- Holds a camera and a sensor board behind the leaning window of a small robot, so that both stay in the upper shell when it is lifted off.
- Datum: where the line of sight meets the window's outer face. X forward, Z up. The sight line rises 18°, square to the 1.2 mm window.
- Camera: 16 x 16 mm seat, 8.4 mm behind the lens tip; lens 9 mm across. The tip must lie 2.2 mm behind the datum along the sight line. Two M1.6 threads sit diagonally: 6.2 mm left and up, and 6.2 mm right and down.
- A foam ring, 16 / 11 x 2 mm, must seal round the lens against the window.
- Sensor board: upright, 28.6 x 13 mm, back face at X -1, centre at Z -16, 1.8 mm holes at Y ±11.8. A plug, 8 mm wide and 3 mm high, stands 6 mm out of the middle of its back.
- Shell: two bosses facing down at X -17.1, Y ±11.4, Z 5.5, with blind 1.3 mm holes.
- Falls: about 10 N. 30,000 a year.

Three directions meet here: the sight line, the upright board and the level bosses. I mould the bracket in PC-ABS and draw it along the sight line, because the camera needs the truest seat.

The main plate is 29 mm wide and 1.6 thick, with its back 10.6 mm behind the datum, where the camera screws on. A hood 13.4 mm across surrounds the lens and ends 1.5 mm from the window, so the 2 mm foam is squeezed by a quarter.

Two level ears run back to the shell's bosses. Round holes in them would lie across the draw, so they have slots open to the rear, which the mould can leave. Ribs 1.1 mm thick tie the ears to the plate.

The board sits on two oblong bosses cut off upright. Their holes, 1.3 mm and 5 deep, lie 18° off the draw; drilling them in a jig costs less than slides. An 11 x 6 mm opening lets the plug through.

The part in CadQuery (millimetres):

```python
"""Camera bracket. It hangs in the upper shell by two level ears, so that camera and sensor board stay there when it is lifted off.

The part is built from the brief's datum, but with Z along the line of sight, X to the left and Y up the window.
The constants for nose, camera height, hanger and sensor count from the floor midway between the robot's wheels, X forward and Z up;
there the datum lies at X 53.4, Z 50.
"""

import cadquery as cq
from math import cos, radians, sin, tan

BOSS_DRAFT = 0.6
RIB = 1.1
SMALL_SCREW = 1.6
CLEAR = 0.2
SMALL_BOSS = 3.6
NOSE_X = 59.4
CROWN = 1.3
LEAN = 18  # of the window, and the camera's angle above level
NOSE_Z = 26.8
NOSE_R = 5
BOARD_T = 1.2
CAMERA_Z, BRACKET_DEPTH, BRACKET_T, BRACKET_HALF, BRACKET_FOOT = 50, 9, 1.6, 14.5, -21
LENS_D = 9
CAMERA_SCREW = 6.2
HANGER_Z, HANGER_X, HANGER_INNER_Y, HANGER_SCREW = 55.5, (33.5, 41), 8.8, (36.3, 11.4)  # the bracket hangs from the roof
SENSOR_X = 53.6
SENSOR_Z = 34
SENSOR_SCREW_Y = 11.8
HOOD_D = 13.4
HOOD_DEPTH = 2.7
PLUG_SIZES = {"pair": (5.8, 7, 4.3), "cell": (10, 11, 5.8), "charge": (6.8, 7.8, 2), "link": (13.3, 7, 4.3), "sensor": (8, 5.5, 3), "lamp": (8, 3, 6),
              "audio": (4, 5.5, 3), "flex": (12, 6, 2), "port": (7.6, 5, 7.3), "coax": (3, 3, 2.4)}
FAR = 120


def slope(angle):
    return tan(radians(angle))


def block(x, y, z, frame):
    return (
        cq.Workplane(frame)
        .workplane(offset=z[0])
        .center(sum(x) / 2, sum(y) / 2)
        .rect(x[1] - x[0], y[1] - y[0])
        .extrude(z[1] - z[0])
    )


def post(root, tip, d):
    """A round boss, or the pin that cores a hole: d across at the tip, drafted toward the root."""
    return (
        cq.Workplane("XY")
        .workplane(offset=root)
        .circle(d / 2 + (tip - root) * slope(BOSS_DRAFT))
        .extrude(tip - root, taper=BOSS_DRAFT)
    )


def pad(x, y, root, tip, r=0, draft=BOSS_DRAFT, frame="XY"):
    """A rib, pad or pocket that spans x and y at its tip, drafted toward its root."""
    sections = []
    for z, more in ((root, abs(tip - root) * slope(draft)), (tip, 0)):
        section = cq.Sketch().rect(abs(x[1] - x[0]) + 2 * more, abs(y[1] - y[0]) + 2 * more)
        if r:
            section = section.vertices().fillet(r + more).reset()
        sections.append(section.moved(cq.Location((sum(x) / 2, sum(y) / 2, z))))
    return cq.Workplane(frame).placeSketch(*sections).loft(ruled=True)


def about(middle, size):
    return middle - size / 2, middle + size / 2


CAMERA = cq.Plane((NOSE_X + CROWN - NOSE_R + NOSE_R / cos(radians(LEAN)) - (CAMERA_Z - NOSE_Z) * slope(LEAN), 0, CAMERA_Z),
                  (0, 1, 0), (cos(radians(LEAN)), 0, sin(radians(LEAN))))
CAMERA_SPOTS = [(CAMERA_SCREW * way, CAMERA_SCREW * way) for way in (-1, 1)]
SENSOR = cq.Plane((SENSOR_X - BOARD_T, 0, SENSOR_Z), (0, 1, 0), (1, 0, 0))  # on the sensor board's back
SENSOR_SPOTS = [(side * SENSOR_SCREW_Y, 0) for side in (-1, 1)]
SENSOR_PILOT = (1.3, 5)  # drilled, as it doesn't lie along the mould's draw
BRACKET_BACK = -BRACKET_DEPTH - BRACKET_T
TO_CAMERA = cq.Location(CAMERA).inverse
ROBOT = cq.Plane(TO_CAMERA)  # the robot's frame, seen from the camera

on_sensor = cq.Plane(TO_CAMERA * cq.Location(SENSOR))
ear_z, reach = HANGER_Z - BRACKET_T, BRACKET_BACK - 10

# ear, gusset and boss of the left side
x, y = HANGER_SCREW
ear = (
    pad((HANGER_INNER_Y, BRACKET_HALF - 0.3), (0, FAR / 4), BRACKET_BACK + 0.5, reach)
    .intersect(block((HANGER_X[0], FAR), about(0, FAR), (ear_z, FAR), ROBOT))
    # slot, open behind
    .cut(pad((x - 6, x + (SMALL_SCREW + CLEAR) / 2), about(y, SMALL_SCREW + CLEAR), ear_z - 1, HANGER_Z + 1, SMALL_SCREW / 2, 0, ROBOT))
)

gusset_edge = cq.Plane((0, BRACKET_FOOT + 3, BRACKET_BACK), (1, 0, 0), (0, slope(14), 1))
gusset = (
    pad(about(BRACKET_HALF - 0.3 - RIB / 2, RIB), (BRACKET_FOOT + 4, FAR / 4), BRACKET_BACK + 0.5, reach)
    .intersect(cq.Workplane(gusset_edge).rect(2 * FAR, 2 * FAR).extrude(FAR))
)

# oblong, round its level hole
mouth, floor = (on_sensor.toWorldCoords((SENSOR_SCREW_Y, 0, z)) for z in (0, -SENSOR_PILOT[1]))
boss = (
    pad(about(mouth.x, SMALL_BOSS), about((mouth.y + floor.y) / 2, SMALL_BOSS + abs(mouth.y - floor.y)), BRACKET_BACK + 0.5, 0, 1.7)
    .intersect(cq.Workplane(on_sensor).rect(2 * FAR, 2 * FAR).extrude(-FAR))
)

bracket = pad(about(0, 2 * BRACKET_HALF), (BRACKET_FOOT, FAR / 4), BRACKET_BACK, -BRACKET_DEPTH, 2, 0)
for part in (ear, gusset, boss):
    bracket = bracket.union(part).union(part.mirror("YZ"))
bracket = (
    bracket
    .cut(block((0, FAR), about(0, FAR), (HANGER_Z, FAR), ROBOT))
    .union(post(-BRACKET_DEPTH, -HOOD_DEPTH, HOOD_D))  # hood round the lens
    .cut(post(BRACKET_BACK, -HOOD_DEPTH, LENS_D + 0.3))
    .cut(cq.Workplane(on_sensor).pushPoints(SENSOR_SPOTS).circle(SENSOR_PILOT[0] / 2).extrude(-SENSOR_PILOT[1]))
    .cut(cq.Workplane("XY").workplane(offset=BRACKET_BACK).pushPoints(CAMERA_SPOTS).circle((SMALL_SCREW + CLEAR) / 2).extrude(BRACKET_T))
)
plug = on_sensor.toWorldCoords((0, 0, -4)).y
bracket = bracket.cut(
    pad(about(0, PLUG_SIZES["lamp"][0] + 3), about(plug, PLUG_SIZES["lamp"][1] + 3), BRACKET_BACK, -BRACKET_DEPTH, 1, 0)
)

result = bracket
```
